Each end of a vehicle's middle cap carries an equipment rack, and this part joins the two. Datum: hull axis and the cap's end face. The cap has a 137 mm bore and six M3 threads, 8 mm deep, on 71.5 mm radius, the first level with the axis. A tube of 155 mm bore surrounds your part.

On the far side, two 10 mm square beams with M4 threads in their ends butt against it, 39 mm to each side and 48 mm down. On the cap's side of the bow one lies the end of a metal bed, 80 x 10 mm, also 48 mm down, with M4 threads 18.5 mm to each side; 27 W must flow from it into the cap. A shelf 88 mm wide passes through, its underside 43 mm down, as do many cables. Bilge water must drain through. Two a year.

Heat has to cross this part, so it is aluminium: 5 mm 5052-H32 sheet, laser-cut, then drilled and countersunk in a jig.

The outside is 152 mm, 1.5 mm clear of the tube all round. A 130 mm opening leaves an 11 mm rim for the six M3 screws and room for the cables. Below 43.3 mm the disc stays solid. This web holds the beams and the bed, and spreads the bed's heat to the rim. Its edge lies 0.3 mm below the shelf's underside: with both at 43 mm, an edge cut slightly high would lift the shelf off the beams. That still leaves 0.2 mm of metal above the beam screws' countersinks.

The beam screws lie partly behind the 80 mm wide bed. Their heads are countersunk on that side, so the bed's end seats flat; 5 mm of sheet leaves 2.7 mm under the cone.

A 12 mm notch at the bottom reaches up to 64 mm below the axis. That is 4.5 mm above the floor of the cap's bore, so water runs through.

CAD program (CadQuery, mm):

```python
"""Rack ring."""

from math import cos, radians, sin
import cadquery as cq

CLEAR = {3: 3.4, 4: 4.5, 5: 5.5, 6: 6.6}
RACK_BOLT_R = 71.5
RACK_BOLT_COUNT = 6
BAR = 10
RING_OD, RING_ID, RING_T, SHEET = 152, 130, 5, 3
LIMBER_W, LIMBER_Z = 12, -64  # a notch in each ring lets bilge water through
BEAM_X, BEAM_Z = 39, -48
DECK_Z = BEAM_Z + BAR / 2 + SHEET
SHELF_GAP = 0.3  # the web's edge lies so far below the shelf, which rests on the beams
BED_BOLT_X = 18.5
COUNTERSINK_D = 9


def mirrored(x, y):
    return [(-x, y), (x, y)]


def circle_of(radius, count, start=0):
    return [(radius * cos(radians(start + 360 * k / count)), radius * sin(radians(start + 360 * k / count))) for k in range(count)]


RACK_BOLTS = circle_of(RACK_BOLT_R, RACK_BOLT_COUNT)
BEAMS = mirrored(BEAM_X, BEAM_Z)
BED_BOLTS = mirrored(BED_BOLT_X, BEAM_Z)

opening = (
    cq.Sketch()
    .circle(RING_ID / 2)
    .push([(0, DECK_Z - SHEET - SHELF_GAP - RING_OD / 2)])
    .rect(RING_OD, RING_OD, mode="s")
    .reset()
    .vertices("<Y")
    .fillet(1)
    .reset()
)

ring = (
    cq.Workplane("XY")
    .circle(RING_OD / 2)
    .extrude(RING_T)
    .cut(cq.Workplane("XY").placeSketch(opening).extrude(RING_T))
    .pushPoints([(0, -RING_OD / 2)])
    .slot2D(2 * (LIMBER_Z + RING_OD / 2), LIMBER_W, 90)
    .cutBlind(RING_T)
)
ring = (
    ring.copyWorkplane(cq.Workplane("XY", origin=(0, 0, RING_T)))
    .pushPoints(RACK_BOLTS)
    .hole(CLEAR[3])
    .pushPoints(BED_BOLTS)
    .hole(CLEAR[4])
)
# countersunk from below; the YX plane faces down and takes (y, x)
ring = (
    ring.copyWorkplane(cq.Workplane("YX"))
    .pushPoints([(y, x) for x, y in BEAMS])
    .cskHole(CLEAR[4], COUNTERSINK_D, 90)
)

result = ring
```
